Design the seal under an aerial's foot on the deck of a firefighting robot. The foot is 44 mm square with 5 mm corners. From its centre a 15 mm neck goes down through a 16.3 mm hole in the deck, and four M4 screws on a 44 mm circle, on the diagonals, hold it to threads that run right through into the dry hull. The deck gets rain, hose spray and heat, and the sprung aerial rocks its foot when it hits something. 200 a year.

Water has five ways in here, the neck's hole and four threads, so the seal covers the whole foot instead of being a ring round the neck. That stops what creeps in under the foot, but not what gets under a screw's head and runs down its hole to the thread. So the four screws are set in anaerobic sealant, which also keeps them from working loose as the aerial rocks. The seal is cut from 2 mm EPDM sheet, which stands weather and hot water, and a simple die is enough.

The outline repeats the foot, 44 mm square with 5 mm corners, so nothing sticks out to catch or peel. The middle hole is 16 mm, which clears the 15 mm neck. The screw holes are 4.5 mm and leave 4.2 mm of rubber to the nearest edge and nearly 12 mm towards the neck.

The screws squeeze it by about 0.4 mm. That is enough for a flat, stiff foot, and a thicker, softer seal would let the aerial rock more.

CAD program (build123d, mm):

```python
"""Whip gasket."""

import math
from build123d import *

CLEAR = {3: 3.4, 4: 4.5, 5: 5.5, 6: 6.6, 8: 9, 10: 11, 12: 13, 16: 18}
GASKET_T = 2
WHIP_PCD = 44
WHIP_FOOT = 44
CUT = Mode.SUBTRACT


def polar(r, angle, about=(0, 0)):
    return about[0] + r * math.cos(math.radians(angle)), about[1] + r * math.sin(math.radians(angle))


def ring(pcd, count, first=0):
    return [polar(pcd / 2, first + k * 360 / count) for k in range(count)]


def pierce(points, d):
    """Round holes in the sketch."""
    with Locations(*points):
        Circle(d / 2, mode=CUT)


with BuildPart() as gasket:
    with BuildSketch():
        RectangleRounded(WHIP_FOOT, WHIP_FOOT, 5)
        pierce([(0, 0)], 16)
        pierce(ring(WHIP_PCD, 4, 45), CLEAR[4])
    extrude(amount=GASKET_T)

result = gasket.part
```
